The operator of a lifting tool holds two upright rubber grips on a control bar. Each grip needs a core.

- Grip: bought, with a closed top. Its bore is 24.6 mm in diameter and 112 mm deep, and must sit tight without glue.
- Control bar: 3 mm sheet with a 9 mm hole on the grip's axis. An M8 × 16 screw comes up from below.
- Load: 70 N sideways by one hand, taken at the very top.
- It must not work loose, and should add little weight to the tool.
- 160 a year, indoors.

The grip's bore settles the outside: a 25 mm bar stretches the rubber by 0.4 mm and holds it. The length of 112 mm fills the bore, so the closed top rests on metal.

That is a stock size of bright 6061 bar, so the round surface stays as bought. Only the ends are faced and given 1 mm chamfers, which also help the rubber on. Aluminium has a third of steel's weight.

At the foot the hand's force makes 70 × 0.112 = 7.8 N m. The faced end stands on the sheet over 23 mm, so the screw must hold about 7.8 / 0.0115 = 680 N to keep it from rocking, which is little for an M8.

The thread is 18 mm deep. The screw enters by 13 mm after passing the sheet, so it clamps before it reaches the bottom.

The screw clamps only 3 mm of sheet, so a few hundredths of a millimetre of settling take its tension, and a plain screw would then turn loose under the hand's push and pull. It therefore goes in with medium-strength threadlocker on its thread, which keeps it from turning and still lets a hand key undo it. The tapped hole is washed free of cutting oil first, and the threadlocker gets a day to set before the tool is used.

The model, in build123d:

```python
"""Grip post."""

import math
from build123d import *

COARSE = {4: 0.7, 5: 0.8, 6: 1, 8: 1.25, 10: 1.5, 12: 1.75, 16: 2, 20: 2.5}
Z = Vector(0, 0, 1)
STANDING = (Align.CENTER, Align.CENTER, Align.MIN)
GRIP_POST_D = 25
GRIP_H = 112


def half_section(*points):
    """A sketch of (radius, z) corners, to be revolved about Z."""
    with BuildSketch(Plane.XZ) as sketch:
        Polygon(*points, align=None)
    return sketch.sketch


def steps(*rows):
    """Corners of a stepped contour from rows of (diameter, from z, to z)."""
    return [corner for d, z0, z1 in rows for corner in ((d / 2, z0), (d / 2, z1))]


def aim(at, way, x=None):
    """The place at a point whose Z runs along way."""
    return Plane(Vector(at), x_dir=x, z_dir=way).location


def hole(at, along, d, depth, **more):
    return dict(at=tuple(Vector(at)), along=tuple(Vector(along)), d=d, depth=depth, **more)


def tapped(at, along, thread, depth, drilled=None):
    """A threaded hole; thread is a coarse size or (diameter, pitch). It is drilled three pitches deeper."""
    d, pitch = thread if isinstance(thread, tuple) else (thread, COARSE[thread])
    return hole(at, along, round(d - pitch + 0.001, 1), drilled or depth + 3 * pitch, tap=d, tap_depth=depth, pitch=pitch)


def drill(holes):
    """Cuts these holes, with their drill points, from the piece that is being built."""
    for h in holes:
        r = h.get("ream", h["d"]) / 2
        thread = steps((h["tap"], 0, h["tap_depth"])) + [(r, h["tap_depth"])] if "tap" in h else [(r, 0)]
        point = h["depth"] + h["d"] / 2 / math.tan(math.radians(h.get("angle", 118) / 2))
        cutter = Solid.revolve(half_section((0, 0), *thread, (r, h["depth"]), (0, point)).face(), 360, Axis.Z)
        add(aim(h["at"], h["along"]) * cutter, mode=Mode.SUBTRACT)


GRIP_POST_TAP = tapped((0, 0, 0), Z, 8, 18)  # washed free of oil: its screw goes in with medium-strength threadlocker

with BuildPart() as post:
    Cylinder(GRIP_POST_D / 2, GRIP_H, align=STANDING)
    chamfer(post.edges().filter_by(GeomType.CIRCLE), 1)
    drill([GRIP_POST_TAP])

result = post.part
```
